Four pivots a year are needed for the short swinging links in a rover's suspension; each stays fast in a 12 mm aluminium plate with a 10 mm reamed hole and lets the link rock about 20° either way. Measured from the plate's inboard face, the link with its plain bearings, bored 10 mm, fills 12 to 28 mm and needs 0.5 mm of end play. The body's wall stands 8 mm inboard of that face and other links pass 33 mm outboard of it; a knocked wheel puts up to 31 N m of bending on the pivot where it leaves the plate, in dry dust.

Bending decides the material. At 9.97 mm diameter, 31 N m gives about 319 MPa, which is above the yield of 6061 aluminium. Tempered 42CrMo4 yields at more than twice that, and gives the plain bearings a hard surface to run on. The pin is turned from bar and blackened against rust.

The diameter leaves a thin gap in the reamed hole for retaining compound. A head 14 mm across and 2 mm thick seats on the plate's inboard face, 6 mm from the wall, and sets the depth. The groove for a standard 10 mm circlip starts at 28.5 mm, so the link keeps its 0.5 mm of play. It is 1.1 mm wide and 9.6 mm in diameter, and lies beyond the link, where there is no bending. The pin ends 1.5 mm past it, at 31.1 mm, short of the passing links.

The model, in build123d:

```python
"""Swing pin."""

from build123d import *

UP = (Align.CENTER, Align.CENTER, Align.MIN)
CUT = Mode.SUBTRACT
BUSH_T = 1
PIN_D = 5.97
PIN_HEAD_D = 10
PIN_HEAD_T = 2
PLATE_PLAY = 0.5  # end play where the thickness of rolled plate counts
ROCKER_T = 12
SWING_T = 14
POST_BUSH, POST_GROOVE = (10, 12, 18), (9.6, 1.1)  # bore, outside, flange; DIN 471 ring 10
SWING_PIN_D, SWING_HEAD_D, SWING_GROOVE_Z = POST_BUSH[0] - 0.03, 14, ROCKER_T + SWING_T + 2 * BUSH_T + PLATE_PLAY
SWING_PIN_L = SWING_GROOVE_Z + POST_GROOVE[1] + 1.5


def pin_section(length, d=PIN_D, head_d=PIN_HEAD_D):
    head, r = head_d / 2, d / 2
    return [(0, -PIN_HEAD_T), (head - 0.3, -PIN_HEAD_T), (head, 0.3 - PIN_HEAD_T), (head, 0), (r, 0), (r, length - 0.3), (r - 0.3, length), (0, length)]


SWING_PIN_SECTION = pin_section(SWING_PIN_L, SWING_PIN_D, SWING_HEAD_D)


def half_section(points):
    with BuildSketch(Plane.XZ) as section:
        Polygon(*points, align=None)
    return section.sketch


def ring_groove(z, d, width):
    """A groove round a shaft that lies along z."""
    with Locations((0, 0, z)):
        Cylinder(d, width, align=UP, mode=CUT)
        Cylinder(d / 2, width, align=UP)


with BuildPart() as pin:
    revolve(half_section(SWING_PIN_SECTION), Axis.Z)
    ring_groove(SWING_GROOVE_Z, *POST_GROOVE)

result = pin.part
```
